A right-angle gearmotor drives a shaft through a jaw coupling. This part holds the gearmotor in line with the shaft's bearing housing. All lengths run from the housing's flange face.

- Housing: flange 94 mm across, centring spigot 62.92 mm across and 4 mm high, four M5 threads on an 84 mm circle, 30° either side of the vertical. Inside the spigot a 40 mm body stands 22 mm high.
- The driven shaft ends at 43 mm.
- Gearbox: 40 mm pilot 3 mm long, four M5 threads on a 52 mm circle at 45°, output shaft 35 mm long. The shafts' ends stay 2 mm apart.
- Coupling: 40 mm across, from 25 to 70 mm. Its clamping screws, at 34 and 61 mm, are tightened from above.
- Torque up to 18 N m. The gearmotor weighs 3.2 kg and hangs free, with its motor lying level to one side.
- 500 a year, in a dry hall.

The length follows from the shafts: 43 + 2 + 35 = 80 mm. The coupling needs both ends in line, so I make a round tube with a centring fit at each end and turn it from aluminium 6061-T6 bar. Both bores are cut in one holding, which keeps them on one axis.

The mouth is 63 mm and fits over the housing's spigot. At the far end an 8 mm floor has a 40.02 mm bore for the gearbox's pilot. The tube is 72 mm outside, so its wall is 4.5 mm, and the coupling turns with 11.5 mm of room all round.

An 8 mm flange, 94 mm across, takes the four M5 screws to the housing. They lie above and below the level motor, where a key can reach them.

A window in the top, 40 mm wide and from 26 to 70 mm, uncovers both clamping screws. It is milled with 6 mm corners.

CAD program (FreeCAD, mm):

```python
"""Motor lantern. Its mouth fits the spigot of the bearing housing, and the gearbox's pilot fits its floor; the coupling is clamped through the window.
z runs from the housing's flange face toward the gearbox, and -y is up."""

import math
import FreeCAD as App
import Part
from FreeCAD import Vector

GEAR_PILOT = 40
GEAR_PCD = 52
SHAFT_HOUSING = dict(pilot=38, flange=94, flange_t=10, body=40, length=32, pcd=76)  # it holds two bearings
LANTERN_D = 72
LANTERN_BORE = 63
LANTERN_L = 80
LANTERN_T = 8
LANTERN_PCD, LANTERN_ANGLES, LANTERN_WINDOW = 84, (60, 120, 240, 300), (40, 26, 70)  # its screws lie above and below the motor; window: width, from, to
CLEAR = {2: 2.4, 3: 3.4, 4: 4.5, 5: 5.5, 6: 6.6, 8: 9}
Z = Vector(0, 0, 1)


def turned(*profile):
    """Revolves (diameter, z) corners about Z."""
    points = [Vector(d / 2, 0, z) for d, z in profile]
    face = Part.Face(Part.makePolygon(points + points[:1]))
    return face.revolve(Vector(0, 0, 0), Z, 360)


def circle_of(pcd, count=4, first=45):
    return [(pcd / 2 * math.cos(a), pcd / 2 * math.sin(a)) for a in (math.radians(first + 360 * k / count) for k in range(count))]


def plain(at, along, d, depth):
    return Part.makeCylinder(d / 2, depth, Vector(*at), along)


LANTERN_SCREWS = [circle_of(LANTERN_PCD, 1, angle)[0] for angle in LANTERN_ANGLES]
LANTERN_OUTSIDE = [(SHAFT_HOUSING["flange"], 0), (SHAFT_HOUSING["flange"], LANTERN_T), (LANTERN_D, LANTERN_T), (LANTERN_D, LANTERN_L - 1), (LANTERN_D - 2, LANTERN_L)]
LANTERN_INSIDE = [(LANTERN_BORE + 1, 0), (LANTERN_BORE, 0.5), (LANTERN_BORE, LANTERN_L - LANTERN_T), (GEAR_PILOT + 0.02, LANTERN_L - LANTERN_T), (GEAR_PILOT + 0.02, LANTERN_L)]
LANTERN_HOLES = [plain((a, b, 0), Z, CLEAR[5], LANTERN_T) for a, b in LANTERN_SCREWS] + [plain((a, b, LANTERN_L), -Z, CLEAR[5], LANTERN_T) for a, b in circle_of(GEAR_PCD)]


def lantern_window():
    width, start, end = LANTERN_WINDOW
    box = Part.makeBox(width, LANTERN_D, end - start, Vector(-width / 2, -LANTERN_D, start))
    return box.makeFillet(6, [e for e in box.Edges if e.BoundBox.YLength > LANTERN_D / 2])


part = turned(*LANTERN_OUTSIDE, *LANTERN_INSIDE[::-1])
part = part.cut(lantern_window())
part = part.cut(LANTERN_HOLES)

result = part
Part.show(result)
```
